Each of a bag gripper's two jaws swings on one of these shafts, which also carries the closing torque from a lever to the jaw's two arms. Measured from the middle, the lever sits at 0, two 25 mm pillow block bearings at ±88 mm and the arms at ±184 mm; lever and arms are 20 mm thick, bored 25 mm, with keyways for 8 × 7 × 20 mm keys, all facing the same way. An air cylinder pushes or pulls the lever with up to 1,870 N at a radius of 98 mm, several hundred times an hour. Four loose spacer tubes, 26 mm inside and 65 mm long, keep lever, bearings and arms apart. An M8 screw with a disc must hold each arm on from outside. Two go into every gripper, 600 a year.

One diameter suits bearings, lever and arms, so the shaft is plain C45 bar, cut to 388 mm, chamfered and ground to 24.96 mm. Everything then slides on from either end, and no shoulders need turning.

The middle keyway is the weakest place. The cylinder bends the shaft by 1,870 × 176 / 4 = 82 N·m, and half its torque, 92 N·m, goes to each side. On the 21 mm left under the 4 mm deep keyway that is 91 MPa in bending and 50 in shear, about 126 MPa together, which C45 bears without hardening.

The three keyways are milled in line in one clamping, so both arms hang at the same angle and the tines stay level. Each is 8 mm wide with a 20 mm straight part for the square-ended key; the outer two run out at the shaft's ends. Both ends are tapped M8, and the shaft is blackened.

The model, in build123d:

```python
"""Jaw shaft."""

import math
from collections import namedtuple
from build123d import *

DRAFT = 1.5
PORT_THREAD = 12
LEAD, REAM_LEAD = 1, 0.5  # lead-in chamfers of every seat and of every reamed hole
SLIP = 0.04
PITCH = {3: 0.5, 4: 0.7, 5: 0.8, 6: 1, 8: 1.25, 10: 1.5, 12: 1.75, 16: 2, 20: 2.5}
UP = (0, 0, 1)
LEFT = (0, 1, 0)
RIGHT = (0, -1, 0)
AHEAD = (1, 0, 0)
JAW_SHAFT = 25
JAW_ARM_Y = 184
JAW_THICK = 20
JAW_KEY = (8, 7, 20)
Cut = namedtuple("Cut", "kind places d depth")  # kind: seat, recess, hole, sink, ream, tap (blind), thread (through), plug (fine, through) or port (fine, at a long hole's mouth); a place is the mouth, with Z out of the metal


def facing(way, x=0, y=0, z=0):
    """A place whose Z axis points that way."""
    return Location(Plane((x, y, z), x_dir=LEFT if way[0] else AHEAD, z_dir=way))


def outline(corners):
    """A face in XY through corners (x, y) or (x, y, radius)."""
    if sum(a[0] * b[1] - a[1] * b[0] for a, b in zip(corners, [*corners[1:], corners[0]])) < 0:
        corners = corners[::-1]
    points, runs, edges = [Vector(*c[:2]) for c in corners], [], []
    for k, (corner, p) in enumerate(zip(corners, points)):
        a, b = (points[k - 1] - p).normalized(), (points[(k + 1) % len(points)] - p).normalized()
        half, r = math.radians(a.get_angle(b)) / 2, corner[2] if len(corner) > 2 else 0
        runs.append((p + a * r / math.tan(half), p + (a + b).normalized() * r * (1 / math.sin(half) - 1), p + b * r / math.tan(half), r))
    for (start, middle, end, r), following in zip(runs, runs[1:] + runs[:1]):
        edges += [Edge.make_three_point_arc(start, middle, end)] if r else []
        edges += [Edge.make_line(end, following[0])] if (following[0] - end).length > 1e-6 else []
    return Face(Wire(edges))


def slot(width, *points):
    """A round-ended strip along a line of two points or an arc of three."""
    with BuildSketch() as sketch:
        SlotArc(Edge.make_line(*points) if len(points) == 2 else Edge.make_three_point_arc(*points), width)
    face = sketch.face()
    return face if face.normal_at().Z > 0 else -face


def revolved(profile, place=Location()):
    """A solid of revolution about the place's Z axis, from corners (r, z) or (r, z, radius)."""
    return Solid.revolve(Plane.XZ * outline(profile), 360, Axis.Z).moved(place)


def drum(d, z0, z1, place=Location(), edge=0, bore=0):
    """A cylinder or ring along the place's Z axis, with rounded outer edges."""
    return revolved([(bore / 2, z0), (d / 2, z0, edge), (d / 2, z1, edge), (bore / 2, z1)], place)


def slab(shape, low, high, edge=0, parting=None, plane=Plane.XY):
    """An outline drawn out from low to high, with rounded rims, and drafted if it has a parting."""
    face = outline(shape) if isinstance(shape, list) else shape
    with BuildPart() as part:
        if parting is None:
            extrude(face.moved(Pos(0, 0, low)), high - low, dir=UP)
        else:
            for side, reach in ((face, high - parting), (-face, parting - low)):
                if reach:
                    extrude(side.moved(Pos(0, 0, parting)), reach, taper=DRAFT)
        if edge:
            levels = part.edges().group_by(Axis.Z)
            fillet([e for level, z in ((levels[0], low), (levels[-1], high)) if z != parting for e in level], edge)
    return part.part.moved(Location(plane))


def cutter(kind, d, depth):
    """What one hole takes away. A tapped hole is drilled three pitches deeper than its thread."""
    if kind == "tap":
        pitch = PITCH[d]
        return revolved([(0, 0), (d / 2, 0), (d / 2, -depth), ((d - pitch) / 2, -depth), ((d - pitch) / 2, -depth - 3 * pitch), (0, -depth - 3 * pitch)])
    if kind == "port":
        return revolved([(0, 0), (d / 2, 0), (d / 2, -PORT_THREAD), ((d - 1) / 2, -PORT_THREAD), ((d - 1) / 2, -depth), (0, -depth)])
    if kind in ("seat", "ream"):
        lead = LEAD if kind == "seat" else REAM_LEAD
        return revolved([(0, 0), (d / 2 + lead, 0), (d / 2, -lead), (d / 2, -depth), (0, -depth)])
    return drum(d, -depth, 0)


def machine(cuts):
    """Cuts seats and holes into the part that is being built."""
    for cut in cuts:
        tool = cutter(cut.kind, cut.d, cut.depth)
        add([tool.moved(place) for place in cut.places], mode=Mode.SUBTRACT, clean=False)


def stepped(*steps, start=0):
    """The outside of a shaft from (diameter, end) steps, with each free edge chamfered."""
    out, before = [], 0
    for (d, end), (after, _) in zip(steps, [*steps[1:], (0, 0)]):
        r, edge = d / 2, min(LEAD, (end - start) / 4)
        out += [(r - edge, start), (r, start + edge)] if d > before else [(r, start)]
        out += [(r, end - edge), (r - edge, end)] if d > after else [(r, end)]
        start, before = end, d
    return out


def solid_bar(outside):
    return [(0, outside[0][1]), *outside, (0, outside[-1][1])]


SHAFT_HALF, KEY_DEPTH, KEY_Y = JAW_ARM_Y + JAW_THICK / 2, 4, (-JAW_ARM_Y, 0, JAW_ARM_Y)
JAW_SHAFT_CUTS = [Cut("tap", [facing(way, y=way[1] * SHAFT_HALF) for way in (LEFT, RIGHT)], 8, 14)]
JAW_SHAFT_PROFILE = stepped((JAW_SHAFT - SLIP, SHAFT_HALF), start=-SHAFT_HALF)

wide, _, long = JAW_KEY
with BuildPart() as part:
    add(revolved(solid_bar(JAW_SHAFT_PROFILE), facing(LEFT)))
    for y in KEY_Y:
        add(slab(slot(wide, (0, y - long / 2), (0, y + long / 2)), JAW_SHAFT / 2 - KEY_DEPTH, JAW_SHAFT), mode=Mode.SUBTRACT)
    machine(JAW_SHAFT_CUTS)

result = part.part
```
